In a passive arm that follows a coating head, each level joint turns on a pin. A tongue, 20 mm wide with an 11.97 mm bore, sits in the middle and must turn with the pin. On each side a 6801 ball bearing (12 × 21 × 5, inner ring 14.9 outside) begins 14 mm from the middle; washers of 14.5 mm with M5 screws keep the inner rings on. The tongue must stay centred between the bearings. The arm swings through less than 30° here, and someone may lean on it with 100 N. The pin goes in from one side, and 120 are needed a year.

The bearings and the press fit set the diameter at 12 mm. In stainless bar this is far stronger than needed. With 100 N on the tongue, each bearing takes 50 N at 11.5 mm from the middle of the tongue's half, or 575 N mm. The section round an M5 thread has 165 mm³, so the stress is 3.5 MPa.

A pin is round throughout, so it is turned, and both ends are tapped.

A collar of 14.5 mm, 4 mm wide, does the centring. It stops on the tongue as the pin is pressed in, and the bearing on that side stops on the collar. It stays below the inner ring's 14.9 mm, so it cannot rub the outer ring. The other side has no collar, because it must pass through the tongue.

The pin is 38.1 mm long, 0.05 mm past each bearing. The M5 threads are 10 mm deep, with 13 mm of solid metal between the holes. Chamfers of 0.5 mm lead it in.

The part in CadQuery (millimetres):

```python
"""Joint pin."""

import cadquery as cq

PITCH = {2: 0.4, 3: 0.5, 4: 0.7, 5: 0.8, 6: 1.0, 8: 1.25, 10: 1.5}
DRILL_POINT = 0.18  # height of a 140 degree point, in diameters
LEAD_IN = 0.5
END_PLAY = 0.1
TONGUE = 20
JOINT_BEARING_Y = 14
PIN_COLLAR = 14.5


def disc(diameter, z0, z1):
    return cq.Workplane("XY", origin=(0, 0, z0)).circle(diameter / 2).extrude(z1 - z0)


def tap_blind(z, size, depth):
    pitch = PITCH[size]
    diameter = size - pitch
    drilled = z - depth - 2 * pitch
    return (
        cq.Workplane("XZ")
        .polyline([
            (0, z),
            (size / 2, z),
            (size / 2, z - depth),
            (diameter / 2, z - depth),
            (diameter / 2, drilled),
            (0, drilled - diameter * DRILL_POINT),
        ])
        .close()
        .revolve(360, (0, 0), (0, 1))
    )


PIN_HALF = JOINT_BEARING_Y + 5 + END_PLAY / 2


def make_joint_pin():
    hole = tap_blind(PIN_HALF, 5, 10)
    return (
        disc(12, -PIN_HALF, PIN_HALF)
        .faces("<Z or >Z").edges().chamfer(LEAD_IN)
        .union(disc(PIN_COLLAR, -JOINT_BEARING_Y, -TONGUE / 2))  # it stops on the tongue, and centres it between the bearings
        .cut(hole)
        .cut(hole.mirror("XY"))
    )


result = make_joint_pin()
```
